The last compound gear of a small servo's train drives the output gear and sees the hardest tooth load. Zero height is the top of the gear below it on the same 1.0 mm fixed steel pin.

1. Input: 13-tooth pinion, module 0.2, 20 degrees, profile shift +0.45, axis 5.3 mm away, full teeth up to 1.40 mm.
2. Output: 33-tooth gear, module 0.25, 20 degrees, shift -0.3, on that same axis, from 1.65 to 4.35 mm.
3. The housing's ceiling is at 5.45 mm. Above 2.4 mm the room round the pin is only 1.85 mm in radius.
4. Torque reaches 76 mN m at stall, and a quarter of that steadily, in both directions, with grease.
5. Play here is felt at the servo's arm, so keep it small.
6. 100,000 a year; gear hobs start at module 0.3.

At stall the small pinion carries 76 / 1.136 = 67 N across 2.7 mm of face. The contact pressure is about 1,700 MPa, and half that under the steady load, so only hardened steel will do. I choose 42CrMo4, metal injection moulded with wheel and pinion in one piece, then reamed and hardened.

The input needs 53 teeth a pair at module 0.2, hence 40 on the wheel. The output pinion is coarser, module 0.25, with 9 teeth. A shift of +0.5 thickens their roots and brings the pair out to 5.3 mm between centres. It is 2.97 mm across, and fits the narrow room.

The wheel is 1.2 mm wide and stops 0.4 mm below the output gear. The pinion runs on almost to the ceiling, 5.35 mm overall, so the bore guides the gear over a long stretch of pin and it tilts little. The bore has 0.02 mm of play, and the wheel's teeth are thinned by just 0.025 mm.

The model, in CadQuery:

```python
"""Third wheel. z = 0 is its underside, which runs 0.05 mm above the brief's zero height."""

from math import acos, cos, pi, radians, sin, tan
import cadquery as cq

THIRD_WHEEL = (0.2, 40, -0.45, 0.025)
THIRD_PINION = (0.25, 9, 0.5, 0)
PRESSURE_ANGLE, TIP_CUT = 20, 0.07  # the pinions' tips are so many modules shorter, for a land of 0.28 modules or more
PLAY, GEAR_GAP = 0.05, 0.4  # each stack floats by 3 x PLAY; with their tilt and the cover's tolerance, two wheels come 0.36 closer at most
FIRST_B = 0.6
SECOND_B = 0.7
THIRD_B = 1.2
RUNNING_FIT = 0.02
LEAD_IN = 0.3
LEAD_R = 0.15
DECK_Z = 15.4
DECK_T = 1.2
DECK_TOP = DECK_Z + DECK_T
PIN_BOSS_Z = DECK_TOP + 0.15
PIN_D = 1.0
FIRST_Z = PIN_BOSS_Z + PLAY
SECOND_Z = FIRST_Z + FIRST_B + GEAR_GAP
THIRD_Z = SECOND_Z + SECOND_B + GEAR_GAP
LOBE_CEILING_Z = 24.3
THIRD_L = LOBE_CEILING_Z - PLAY - THIRD_Z


def tip_d(gear):
    module, teeth, shift, _ = gear
    return module * (teeth + 2 + 2 * shift - 2 * TIP_CUT * (teeth < 17))


def toothed(gear, angle=PRESSURE_ANGLE):
    """The outline of an involute gear, with a tooth on +x."""
    module, teeth, shift, thinning = gear
    tip, alpha = tip_d(gear) / 2, radians(angle)
    root, base = module * (teeth / 2 + shift - 1.25), module * teeth / 2 * cos(alpha)
    thickness = module * (pi / 2 + 2 * shift * tan(alpha)) - thinning
    foot = max(root, base)
    middle = (foot + tip) / 2

    def flank(r, tooth, side):
        roll = acos(min(base / r, 1))
        turn = 2 * pi * tooth / teeth + side * (thickness / (module * teeth) + tan(alpha) - alpha - tan(roll) + roll)
        return r * cos(turn), r * sin(turn)

    outline = cq.Workplane("XY").moveTo(*flank(root, 0, -1))
    for k in range(teeth):
        if root < base:
            outline = outline.lineTo(*flank(foot, k, -1))
        outline = (
            outline.threePointArc(flank(middle, k, -1), flank(tip, k, -1))
            .threePointArc(flank(tip, k, 0), flank(tip, k, 1))
            .threePointArc(flank(middle, k, 1), flank(foot, k, 1))
        )
        if root < base:
            outline = outline.lineTo(*flank(root, k, 1))
        outline = outline.threePointArc(flank(root, k + 0.5, 0), flank(root, k + 1, -1))
    return outline.close()


def turned(outline):
    """A body of revolution about z from (radius, z) points."""
    return cq.Workplane("XZ").polyline(outline).close().revolve(360, (0, 0, 0), (0, 1, 0))


wheel = THIRD_WHEEL
width = THIRD_B
pinion = THIRD_PINION
length = THIRD_L
bore = PIN_D + RUNNING_FIT

large, small, r = toothed(wheel), toothed(pinion), tip_d(pinion) / 2
blank = turned([(0, 0), (r + LEAD_R, 0), (r + LEAD_R, length - 2 * LEAD_R), (r - LEAD_R, length), (0, length)])
hole = turned([(0, 0), (bore / 2 + LEAD_IN, 0), (bore / 2, LEAD_IN), (bore / 2, length), (0, length)])

result = small.extrude(length).intersect(blank).union(large.extrude(width)).cut(hole)
```
